The front half of a contactor guides its slider and keeps four lanes of 400 V contacts apart, with 5.5 mm clearance and 6.3 mm creepage; 300,000 a year, at most 45 mm wide. In mm from its front face and centre axis, slider blocks 9.4 high run at x ±1.2 to 9.3 and ±11.7 to 20.3, the slider's plate stops at depth 17.2, its 1.1 fins run 1.2 beside x 0 and ±10.5, and bridges 6.4 x 22 enter from the rear. Eight strips, 8.8 x 1.5, push in at depth 10, x ±5.25 and ±15.75, as far as z ±16.6, with 5.2 wide tongues that run on to z ±6.1 at depth 14.3 to 15.8, each under 60 N of wire pull; cover and terminal guards snap in at depth 4.3, the coil guard at z 28.5; base, bobbin posts (x ±14 to 20, z ±11.5 to 13) and 2.9 screws at (5.25, 29.5) and (-5.25, -29.5) meet it at depth 34.5.

Insulation between four lanes, a free slider and strips that stay put under 60 N decide this part. I mould it in PA6-GF30 V0, which is stiff and flame resistant. Slides from above and below form the lanes, the way the strips enter.

On a 10.5 mm pitch the partitions are at least 1.1 mm thick. Slits beside them take the slider's fins, so the path from lane to lane runs round both. The guide windows are 9.8 mm high at the front, 0.2 mm clear of the slider above and below, and widen toward the rear with the 0.5° draft.

A floor 1.3 to 1.4 mm thick parts the contacts from the magnet, and its rear face stops the slider. Each strip fills an 8.8 mm groove, where its barbs can bite, and its shoulders end against a stop. Baffles run back to depth 34.5 and hold the bobbin down. Two ears, 2.5 mm thick with 3.2 mm holes, take the screws.

CAD program (CadQuery, mm):

```python
"""Housing."""

import cadquery as cq
from math import copysign, radians, tan

DRAFT = 0.5
WALL = 1.5
PLAY = 0.2
EDGE = 0.4
SLOPE = tan(radians(DRAFT))
SIDES = (1, -1)
HALF, TOP, AXIS = 22.5, 37, 32.5  # half width; top above the axis; axis above the floor
SEAM = 34.5
COLLAR = 41.5
PITCH = 10.5
LANES = [PITCH * (k - 1.5) for k in range(4)]
PARTITIONS = [PITCH * k for k in (-1, 0, 1)]
CLAMP_Z = 20.25
UPPER_Z = 29.5
TIES = [(s * LANES[2], s * UPPER_Z) for s in SIDES]  # the housing screws
FLOOR, FLOOR_BACK = 15.8, 17.2  # the wall between contacts and magnet
STRIP = 1.5
STRIP_Y = 10
STRIP_W = 8.8
STRIP_NECK = 16.6
BRIDGE_END = 11
BRIDGE_W = 6.4
TOWER_H = 4.7
TOWERS = [(1.2, 9.3, -3.2), (11.7, 20.3, -2.6)]  # from x, to x, front
FIN_X = TOWERS[0][0]
FIN_T = 1.1
FIN_Y = 10.5
FIN_Z = 14
SPOOL_Y = 36
SEAT = SPOOL_Y + WALL
POST_Z = 11.5
HOUSING_SIDE = [(0, -31, 1), (COLLAR, -AXIS, 1), (COLLAR, 36.5, 1), (25.7, 36.3), (17, 31.6), (0, 31, 1)]
SIDE_WINDOW = [(COLLAR + 1, 19), (33, 19), (33, 17.7), (31.4, 17.7), (31.4, 13.7), (SEAM, 13.7), (SEAM, -13.2), (33, -13.2),
               (31.4, -14.2), (31.4, -18.2), (COLLAR + 1, -18.9)]
SIDE_SLOT = [(SEAM + 1, 2.4), (22.4, 2.2, 2.1), (22.4, -2.2, 2.1), (SEAM + 1, -2.4)]
INSIDE, DECK, LANE_BACK, LANE_END = 20.9, 25.4, 18, 33
LANE_HALF, LIP_HALF, SEAT_HALF, LIP, RIB_Y = 4.7, 4.2, 3.2, 1.3, 8.5
CHAMBER, CATCH_Y, BAR_Z, BAFFLE_X, BAFFLE_T, KEY, GUIDE_PLAY = DECK - WALL, 4.5, 6.2, 17.5, 1.3, 1.5, 0.35
KEYS = [*((x, s * CLAMP_Z) for x in PARTITIONS for s in SIDES), (0, 12)]  # six for the guards, one for the cover
EAR = 2.5
EAR_R = 3
TIE_HOLE = 3.2
RIDGE_X = 20.35
RIDGE_Y = 22
RIDGE_Z = 28.5
HOOD_Y = 26.8


def rect(u0, u1, v0, v1):
    return [(u0, v0), (u1, v0), (u1, v1), (u0, v1)]


def centred(u, v, wide, high):
    return rect(u - wide / 2, u + wide / 2, v - high / 2, v + high / 2)


def placed(outline, su=1, sv=1, du=0):
    """An outline flipped by su and sv, and shifted by du."""
    return [(du + su * u, sv * v, *r) for u, v, *r in outline]


def mirrored(half):
    return half + placed(half, -1)[::-1]


def arch(x, foot, centre, r):
    """A round-topped outline that stands on z = foot, with draft on its flanks."""
    return placed(mirrored([(r + 0.1, foot), (r, centre + (r if centre > foot else -r), r - 0.1)]), du=x)


def section(axis, at):
    name, origin = {"X": ("YZ", (at, 0, 0)), "Y": ("XZ", (0, at, 0)), "Z": ("XY", (0, 0, at))}[axis]
    return cq.Plane.named(name, origin)


def narrowed(points, by):
    """Moves every side of a polygon inwards and keeps its corners sharp."""
    following = points[1:] + points[:1]
    by = copysign(by, sum(a.x * b.y - b.x * a.y for a, b in zip(points, following)))
    up = cq.Vector(0, 0, 1)
    corners = []
    for a, b, c in zip(points[-1:] + points[:-1], points, following):
        m, n = up.cross((b - a).normalized()), up.cross((c - b).normalized())
        corners.append(b + (m + n) * (by / (1 + m.dot(n))))
    return corners


def drafted(plane, outline, depth, taper):
    """A polygon's prism whose flanks lean inwards by taper, away from the plane."""
    points = [cq.Vector(p[0], p[1], 0) for p in outline]
    tip = narrowed(points, abs(depth) * tan(radians(taper)))
    near = [plane.toWorldCoords(p) for p in points]
    far = [plane.toWorldCoords(cq.Vector(p.x, p.y, depth)) for p in tip]
    flanks = [[near[k - 1], near[k], far[k], far[k - 1]] for k in range(len(near))]
    faces = [cq.Face.makeFromWires(cq.Wire.makePolygon(loop, close=True)) for loop in (near, far, *flanks)]
    return cq.Workplane(obj=cq.Solid.makeSolid(cq.Shell.makeShell(faces)))


def prism(axis, outline, start, end, taper=0):
    """Sketches an outline at start and extrudes it along the axis to end, narrowing by taper."""
    plane = section(axis, start)
    depth = start - end if axis == "Y" else end - start  # the XZ plane looks towards -y
    if taper:
        return drafted(plane, outline, depth, taper)
    points = [p[:2] for p in outline]
    sketch = cq.Sketch().polygon(points + points[:1])
    for u, v, r in (p for p in outline if p[2:] and p[2]):
        sketch = sketch.vertices(cq.selectors.NearestToPointSelector((u, v, 0))).fillet(r).reset()
    return cq.Workplane(plane).placeSketch(sketch).extrude(depth)


def lanes(body, s):
    """The four lanes above (s = 1) or below the carrier, each with catch rails and grooved ribs for its fixed contact."""
    rib = [(LANE_HALF, RIB_Y), (LIP_HALF, STRIP_Y)]  # its slope leads thin wire under the washer and leaves room for thick
    seat = [(SEAT_HALF, STRIP_Y + STRIP), (SEAT_HALF, STRIP_Y + STRIP + LIP), (LANE_HALF, STRIP_Y + STRIP + LIP)]
    inner = [(LIP_HALF, -1), (LIP_HALF, CATCH_Y - PLAY), (LANE_HALF, CATCH_Y - PLAY), *rib, *seat, (LANE_HALF, FLOOR + PLAY)]
    fence = [(LANE_HALF, STRIP_Y)] if s > 0 else seat  # below, the seats run on and keep a finger from the strips
    mouth = [(LIP_HALF, -1), (LIP_HALF, LIP), (LANE_HALF, LIP), *rib, *fence, (LANE_HALF, LANE_BACK + 1)]
    for x in LANES:
        body = body.cut(prism("Z", placed(mirrored(inner), du=x), s * LANE_END, s * TOWER_H, DRAFT))
        body = body.cut(prism("Z", placed(mirrored(mouth), du=x), s * LANE_END, s * DECK, DRAFT))
        body = body.cut(prism("Z", centred(x, STRIP_Y + STRIP / 2, STRIP_W, STRIP), s * LANE_END, s * STRIP_NECK))
    return body


def rear_rooms(body):
    """The magnet's chamber, and the open bays above and below it."""
    body = body.cut(prism("Y", centred(0, 0, 2 * INSIDE, 3 * TOP), COLLAR, SEAM, DRAFT))
    body = body.cut(prism("Y", centred(0, 0, 2 * INSIDE, 2 * CHAMBER), COLLAR, FLOOR_BACK, DRAFT))
    for s in SIDES:
        body = body.cut(prism("Y", rect(-INSIDE, INSIDE, s * (DECK - 0.25), s * 1.5 * TOP), COLLAR, LANE_BACK, DRAFT))
    return body


def tower_windows(body, start, end, taper=0):
    for s in SIDES:
        for x0, x1, _ in TOWERS:
            window = centred(s * (x0 + x1) / 2, 0, x1 - x0 + 2 * GUIDE_PLAY, 2 * (TOWER_H + GUIDE_PLAY))
            body = body.cut(prism("Y", window, start, end, taper))
    return body


def passages(body):
    """The bridges enter here from the rear; the carrier's fins then run in the slits beside each partition"""
    for x in LANES:
        body = body.cut(prism("Y", centred(x, 0, BRIDGE_W + 3 * PLAY, 2 * (BRIDGE_END + PLAY)), FLOOR_BACK, FIN_Y - PLAY, DRAFT))
    slit = rect(FIN_X / 2, FIN_X + FIN_T + GUIDE_PLAY, -FIN_Z - PLAY, FIN_Z + PLAY)
    for x in PARTITIONS:
        for s in SIDES:  # the slits run right through the lanes' ribs and leave no ledge in a bridge's way
            body = body.cut(prism("Y", placed(slit, s, du=x), FLOOR_BACK, RIB_Y - PLAY, DRAFT))
    return body


def side_openings(body, out):
    for s in SIDES:
        for outline in (SIDE_WINDOW, SIDE_SLOT):
            body = body.cut(prism("X", outline, s * (BAFFLE_X + BAFFLE_T + PLAY), s * out))
    return body


out = BAFFLE_X + BAFFLE_T
baffle = [(INSIDE + PLAY, POST_Z), (INSIDE + PLAY, POST_Z + WALL), (out, POST_Z + WALL), (out, DECK - 1), (BAFFLE_X, DECK - 1), (BAFFLE_X, POST_Z)]
thinned = (SEAM - FLOOR_BACK) * SLOPE
screen = rect(BAFFLE_X + thinned, out - thinned, POST_Z + WALL + PLAY, CHAMBER - PLAY)
ridge = [(INSIDE, RIDGE_Z), (RIDGE_X, RIDGE_Z), (RIDGE_X, RIDGE_Z + 0.6), (INSIDE, RIDGE_Z + 1.6)]

part = prism("X", HOUSING_SIDE, -HALF, HALF)
part = part.intersect(prism("Y", centred(0, 0, 2 * HALF, 3 * TOP), COLLAR, 0, DRAFT))
part = part.faces("<X or >X").edges().fillet(EDGE)
part = rear_rooms(part)
for s in SIDES:
    part = lanes(part, s)
    for t in SIDES:  # baffles that close the side windows, guide the carrier's wings and hold the bobbin down
        part = part.union(prism("Y", placed(baffle, s, t), FLOOR_BACK, SEAM, DRAFT))
    part = part.union(prism("Y", placed(screen, s), SEAM, SEAT - PLAY))  # screens the tail of a coil terminal
    part = part.union(prism("Y", placed(ridge, s), RIDGE_Y, HOOD_Y))  # catch for the coil guard
part = part.union(prism("Y", centred(0, 0, 2 * INSIDE, 2 * BAR_Z), 0, CATCH_Y))  # front guide of the carrier
part = tower_windows(part, FLOOR_BACK, 0, DRAFT)
part = passages(part)
for x, z in KEYS:
    part = part.cut(prism("Y", centred(x, z, PITCH / 2, KEY + PLAY), 0, KEY + PLAY))
for s, (x, z) in zip(SIDES, TIES):  # ears for the housing screws
    part = part.union(prism("Y", arch(x, s * (DECK - 1), z, EAR_R), SEAM - EAR, SEAM))
    part = part.cut(cq.Workplane("XZ", origin=(x, SEAM - EAR, z)).circle(TIE_HOLE / 2).extrude(-EAR))
part = side_openings(part, HALF)

result = part
```
